Where a robot's forearm tube leaves its elbow casting, a bare machined face stays in view. A trim piece has to cover it.

- The casting ends in a flat face of Ø90, square to the tube.
- The tube is Ø64 and painted. For the first 0.5 mm outside the face it is only Ø63, and that step must be hidden too.
- The piece goes on from the tube's free end before the next fitting closes it.
- It carries no load, but is wiped down and knocked in a workshop at 5 to 40 °C.
- It should match the black tube.
- Volume: 1,000 a year.

With no load to carry, this is a plain ring that must fit neatly and survive knocks. It is turned from thick 6061-T6 tube and painted black like its neighbour. At this volume a lathe part needs no mould.

The outside is Ø90, flush with the casting. The bore is Ø64.4, which leaves 0.2 mm all round the tube, so the ring slides along it without scraping the paint. The ring is 4 mm thick and covers the 0.5 mm step completely. It weighs about 33 g, and glue on the flat face is enough to hold it, with no screw heads in view.

The exposed outer edge has a 1 mm chamfer, so that it is not sharp to the hand. The edge against the casting is broken by only 0.3 mm, which keeps the joint line fine.

The model, in FreeCAD:

```python
"""Forearm collar. Covers the elbow's machined end."""

import FreeCAD as App
import Part
from FreeCAD import Vector

FOREARM_R = 32
COLLAR_T = 4
ELBOW_END_R = 45


def broken(points):
    """Corners (r, z) of a turned outline; a third number chamfers that corner."""
    out = []
    for before, p, after in zip([points[-1], *points], points, [*points[1:], points[0]]):
        if len(p) == 2:
            out.append(p)
            continue
        here = Vector(p[0], p[1], 0)
        for q in (before, after):
            corner = here + (Vector(q[0], q[1], 0) - here).normalize() * p[2]
            out.append((corner.x, corner.y))
    return out


def half(points):
    """Half section of a turned shape."""
    outline = [Vector(r, 0, z) for r, z in broken(points)]
    return Part.Face(Part.makePolygon(outline + [outline[0]]))


def collar_outline():
    bore = FOREARM_R + 0.2
    return [(bore, 0), (ELBOW_END_R, 0, 0.3), (ELBOW_END_R, COLLAR_T, 1), (bore, COLLAR_T, 0.3)]


points = collar_outline()

result = half(points).revolve(Vector(0, 0, 0), Vector(0, 0, 1), 360)
Part.show(result)
```
